This rod links a 50 mm air piston to a tool plate. Datum: the plate's back face; distances run backward, unit retracted.
- Plate: a pocket 18.7 x 16.2 mm, from 2.2 to 5 mm forward of the datum, with a 25.2 mm round relief behind it. It must stop the rod turning. An M10 x 20 screw reaches 16.5 mm into the rod.
- Bearing and seal: a 20 mm bush, with lips that shrink to 19.3 mm when free. The rod enters them from behind, plate end first.
- Piston: its front face seats at 183 mm. It is 8 mm thick at the middle, with a 14 mm bore, followed by a 2 mm washer and an M12 x 1.25 nut 12 mm high. The nut gets 40 N m before the plate is fitted.
- The tail may reach 206.5 mm.
- Loads: 1,963 N push; 5.2 kN pull at a stop.
- Factory air, -20 to +80 °C; 3,000 a year.

The nut's preload governs the material. 40 N m gives about 18 kN, and the 10.2 mm relief behind the thread, which takes all of it, then carries 18,000 / 81.7 = 220 MPa. I use 420 stainless, bought tempered, turned and then ground centreless.

The shank is 19.95 mm, for 0.05 mm of play in the bush. Its shoulder seats the piston, and a 13.95 mm pilot centres it. The tail ends at 206 mm, 0.5 mm inside its room.

At the plate end a neck of 18.5 mm passes the free lips without touching them, and a 20° taper then opens them. Two flats 16 mm apart on this neck drop into the plate's pocket and hold the rod while its M10 screw is tightened.

The nut goes on before the plate does, so the tail needs its own hold: a 6 mm hexagon socket, 7 mm deep. It ends short of the relief, which stays solid.

The part in FreeCAD (millimetres):

```python
"""Piston rod. Its nose is at z = 0, its spigot toward -z. The plate's back face, the brief's datum, is at z = -5."""

import math
import FreeCAD as App
import Part
from FreeCAD import Vector

STROKE = 160
LEAD_IN = 0.5
EDGE_BREAK = 0.3
RUNNING_PLAY = 0.05
DRILL_POINT = 140
M10_D = 10
M10_CORE = 8.5
M12_D = 12
FRONT_CAP_LENGTH = 14.5
ROD_D = 20
ROD_LEAD_LENGTH = 2
NOSE_D, NOSE_FLATS, NOSE_LENGTH = 18.5, 16, 3  # two flats key the rod into the plate, on a neck that passes the seal's lips untouched
ROD_THREAD_DEPTH, ROD_DRILL_DEPTH = 19, 23.5
PILOT_D = 14  # centres both piston halves
RELIEF_D, RELIEF_WIDTH = 10.2, 2.5  # behind the M12 thread
KEY_FLATS, KEY_DEPTH = 6, 7  # a hexagon key holds the rod while its nut is tightened
KEY_PILOT, KEY_CHIP_ROOM = 0.2, 2  # what a socket's drilled hole is wider and deeper than its hexagon
PISTON_HALF = 8.5
RECESS_DEPTH = 4.5
NUT_HEIGHT = 12
WASHER_THICKNESS = 2
PISTON_WEB = PISTON_HALF - RECESS_DEPTH
PILOT_LENGTH = 2 * PISTON_WEB - LEAD_IN
SPIGOT_LENGTH = 2 * PISTON_WEB + WASHER_THICKNESS + NUT_HEIGHT + 2 * LEAD_IN
TALL_BEAD = 6.5
YOKE_GAP = 2
NOSE_POCKET_DEPTH = NOSE_LENGTH + ROD_LEAD_LENGTH  # holds the piston rod's neck and lead-in, so that neither reaches the seal's wiping lip, 2 mm behind the plate
ROD_NOSE_Y = -YOKE_GAP - NOSE_POCKET_DEPTH
PISTON_REACH = PISTON_WEB + TALL_BEAD
PISTON_Y = FRONT_CAP_LENGTH + STROKE + PISTON_REACH
ROD_SHANK_LENGTH = PISTON_Y - PISTON_WEB - ROD_NOSE_Y


def tan(degrees):
    return math.tan(math.radians(degrees))


def half_section(*corners):
    """The half section of a round piece or hole, through corners given as (diameter, z)."""
    points = [Vector(d / 2, 0, z) for d, z in corners]
    return Part.Face(Part.makePolygon(points + points[:1]))


def point_length(d):
    """Length of a drill's point."""
    return d / 2 / tan(DRILL_POINT / 2)


def stepped_hole(*corners):
    """What a set of tools takes out below a face: corners are (diameter, depth) from the mouth inward."""
    section = half_section((0, 0), *[(d, -depth) for d, depth in corners])
    return section.revolve(Vector(0, 0, 0), Vector(0, 0, 1), 360)


def mouth(d, size=LEAD_IN):
    """The two corners of a hole's lead-in chamfer."""
    return (d + 2 * size, 0), (d, size)


def key_socket(flats, depth):
    """A hexagon socket, broached into a countersunk hole."""
    d, drilled = flats + KEY_PILOT, depth + KEY_CHIP_ROOM
    hole = stepped_hole(*mouth(d), (d, drilled), (0, drilled + point_length(d)))
    radius = flats / 2 / math.cos(math.radians(30))
    corners = [Vector(radius * math.cos(math.radians(a)), radius * math.sin(math.radians(a)), 0) for a in range(0, 360, 60)]
    hexagon = Part.Face(Part.makePolygon(corners + corners[:1]))
    return hole.fuse(hexagon.extrude(Vector(0, 0, -depth))).removeSplitter()


def screw_hole():
    """The blind M10 hole in a rod's nose."""
    return stepped_hole(
        *mouth(M10_D, EDGE_BREAK), (M10_D, ROD_THREAD_DEPTH), (M10_CORE, ROD_THREAD_DEPTH), (M10_CORE, ROD_DRILL_DEPTH),
        (0, ROD_DRILL_DEPTH + point_length(M10_CORE)))


d, pilot_d = ROD_D - RUNNING_PLAY, PILOT_D - RUNNING_PLAY
shoulder = -ROD_SHANK_LENGTH
pilot_end, tip = shoulder - PILOT_LENGTH, shoulder - SPIGOT_LENGTH
section = half_section(
    (0, 0), (NOSE_D - 2 * EDGE_BREAK, 0), (NOSE_D, -EDGE_BREAK), (NOSE_D, -NOSE_LENGTH),
    (d, -NOSE_LENGTH - ROD_LEAD_LENGTH), (d, shoulder + EDGE_BREAK), (d - 2 * EDGE_BREAK, shoulder),
    (pilot_d, shoulder), (pilot_d, pilot_end + LEAD_IN), (pilot_d - 2 * LEAD_IN, pilot_end),
    (RELIEF_D, pilot_end), (RELIEF_D, pilot_end - RELIEF_WIDTH),
    (M12_D, pilot_end - RELIEF_WIDTH), (M12_D, tip + 2 * LEAD_IN), (M12_D - 4 * LEAD_IN, tip), (0, tip))
hole, socket = screw_hole(), key_socket(KEY_FLATS, KEY_DEPTH)
rod = section.revolve(Vector(0, 0, 0), Vector(0, 0, 1), 360)
rod = rod.cut(hole)
for y in (-ROD_D / 2, NOSE_FLATS / 2):
    rod = rod.cut(Part.makeBox(ROD_D, (ROD_D - NOSE_FLATS) / 2, NOSE_LENGTH, Vector(-ROD_D / 2, y, -NOSE_LENGTH)))
socket = socket.rotated(Vector(0, 0, 0), Vector(1, 0, 0), 180).translated(Vector(0, 0, tip))
rod = rod.cut(socket)

result = rod.removeSplitter()
Part.show(result)
```
